Six motor driver boards, 76 x 66 mm, sit in a sealed aluminium enclosure and need a common carrier on its floor that also leads their heat into the box through soft pads. The floor is 252 x 152 mm inside, but near the mouth an 11 mm screw boss stands in each corner, centred 122 and 72 mm from the middle, and the carrier must pass them. From the same middle, four M6 mounting screws go through the floor at x = -85 and 75, y = -54 and 36; the boards are centred at x = -80, 0 and 80, y = -35 and 35, each on four press-in M3 standoffs 66 x 56 mm apart that need 4.2 mm holes. One goes into each robot, 20 a year.

Drilling 24 standoff holes through a sealed box would invite leaks, so the standoffs go into a separate plate. It is 2 mm aluminium sheet, laser-cut with all its holes and left flat. Aluminium spreads each board's heat and passes it to the floor over the whole area.

The plate measures 248 x 148 mm, 2 mm clear of the walls all round. Square corners would hit the screw bosses on the way in. Cutting each corner off by 14 mm leaves about 1.5 mm past the boss.

Four 6.6 mm holes let the box's own mounting screws clamp the plate down, so it needs no fixings of its own. These screws still pierce the floor, so the plate is bedded on it in a thin layer of sealant, and a sealing washer lies under each screw's head. The 24 holes of 4.2 mm take the standoffs. The sheet is left bare, since paint would only hinder the heat.

CAD program (CadQuery, mm):

```python
"""Board plate."""

import cadquery as cq

CLEAR = {3: 3.4, 4: 4.5, 5: 5.5, 6: 6.6, 8: 9, 10: 11}  # ISO 273 clearance holes


def grid(us, vs):
    return [(u, v) for u in us for v in vs]


def pair(v, middle=0):
    return middle - v, middle + v


BOARD_INSET = 5
BOX = (260, 160, 90)
BOX_AT = (-75, 454)
BOX_BOLTS = grid((-160, 0), (400, 490))
DRIVER_BOARD = (76, 66)
DRIVER_AT = grid((-80, 0, 80), pair(35))


def corners(size, inset, centre=(0, 0)):
    return grid(pair(size[0] / 2 - inset, centre[0]), pair(size[1] / 2 - inset, centre[1]))


IN_BOX = [(y - BOX_AT[0], z - BOX_AT[1]) for y, z in BOX_BOLTS]
DRIVER_POSTS = [q for at in DRIVER_AT for q in corners(DRIVER_BOARD, BOARD_INSET, at)]


def make_board_plate():
    """Carries the six driver boards in the box"""
    x, y, c = BOX[0] / 2 - 6, BOX[1] / 2 - 6, 14
    return (
        cq.Workplane("XY")
        .rect(2 * x, 2 * y)
        .extrude(2)
        .edges("|Z")
        .chamfer(c)
        .faces(">Z")
        .workplane(origin=(0, 0, 0))
        .pushPoints(IN_BOX)
        .hole(CLEAR[6])
        .pushPoints(DRIVER_POSTS)
        .hole(4.2)
    )


result = make_board_plate()
```
